Two copper blades grip a terminal between them, and a rivet through their middle holds the pack together. Your spring sits between a rivet head and the outer face of one blade, and makes the contact force.

Measured from the rivet's centre:
- Rivet 4 mm diameter; heads 6 mm on one side and 5.6 mm on the other.
- Height from blade to head: 2.55 mm with the contacts closed, 2.8 mm when open.
- The blade is 16 mm wide and flat for 10 mm either way along its length. Raised beads follow.
- The surrounding slot is 16.4 mm wide.

Each blade has two contacts, one at either end, and each needs at least 20 N when closed. The blades warm up in service and the force must not fade. Two springs per pole and three poles make 300,000 a year.

A coil spring has little room in 2.55 mm, so I use a bridge-shaped leaf: a flat crown under the rivet head and a sloping leg each way to a foot on the blade. The force then closes through metal only.

The strip is 0.3 mm hard 301 stainless, 15.5 mm wide to use the blade's width and still clear the slot. It is blanked along the grain and formed on a multi-slide. With the contacts closed, the legs slope at about 20° and the feet touch about 9.7 mm from the centre, just inside the flat. The toes turn up, so no cut edge scrapes the copper. Bend radii are 1.5 mm, five thicknesses. The 4.2 mm hole centres the leaf on the rivet.

I estimate 24 N a contact at about 960 MPa. That is high, so force after repeated operation and heating has to be tested.

The leaf is formed taller than its gap. Formed only 2.55 mm high, it would press with 0 N when the contacts are closed, 20 N short of the need. To reach 24 N it must be squeezed by about 0.95 mm: 0.4 mm from the legs' bending and 0.55 mm from the crown's. So the program draws the free leaf, 3.5 mm high with its legs at 28°, and the forming tool is laid out for that shape.

The part in CadQuery (millimetres):

```python
"""Contact spring. Its crown lies under the rivet's head and its feet press on the blade: no plastic carries the contact force.

Drawn free, as formed, not as fitted. The rivet's axis is z; the crown meets the head at z = 0 and the feet point to +z.
"""

from math import cos, radians, sin
import cadquery as cq

TERMINAL_T = 2.5
BLADE_T = 2
RIDGE_H = 0.5
BLADE_X = TERMINAL_T / 2 + RIDGE_H
RIVET_GRIP = 12.6
RIVET_ROLL = 5.6
RIVET_HOLE = 4.2
LEAF_W = 15.5
LEAF_T = 0.3
LEAF_ANGLE = 28  # free; about 20 with the contacts closed
LEAF_R = 1.5
LEAF_TOE = 0.8
LEAF_SQUEEZE = 0.95  # from free to closed contacts; it makes the contact force
LEAF_RISE = RIVET_GRIP / 2 - BLADE_X - BLADE_T - LEAF_T + LEAF_SQUEEZE
LEAF_LEG = (LEAF_RISE - (2 * LEAF_R + LEAF_T) * (1 - cos(radians(LEAF_ANGLE)))) / sin(radians(LEAF_ANGLE))
LEAF_FORM = [RIVET_ROLL / 2, (LEAF_ANGLE, LEAF_R), LEAF_LEG, (-2 * LEAF_ANGLE, LEAF_R), LEAF_TOE]


def centre_line(form, t):
    """The middle of a bent strip, whose first flat lies on the y axis."""
    path = cq.Workplane("YZ").moveTo(0, t / 2).hLine(form[0])
    heading = 0
    for (angle, radius), flat in zip(form[1::2], form[2::2]):
        chord = 2 * (radius + t / 2) * sin(radians(abs(angle) / 2))
        middle = radians(heading + angle / 2)
        heading += angle
        path = path.tangentArcPoint((chord * cos(middle), chord * sin(middle))).polarLine(flat, heading)
    return path.wire()


def bent_strip(form, t, width):
    """It starts on z = 0 and runs along y."""
    return (
        cq.Workplane("XZ")
        .moveTo(0, t / 2)
        .rect(width, t)
        .sweep(centre_line(form, t), transition="transformed")
    )


arm = bent_strip(LEAF_FORM, LEAF_T, LEAF_W)
leaf = arm.mirror("XZ", union=True).cut(
    cq.Workplane("XY").circle(RIVET_HOLE / 2).extrude(LEAF_T, both=True)
)

result = leaf
```
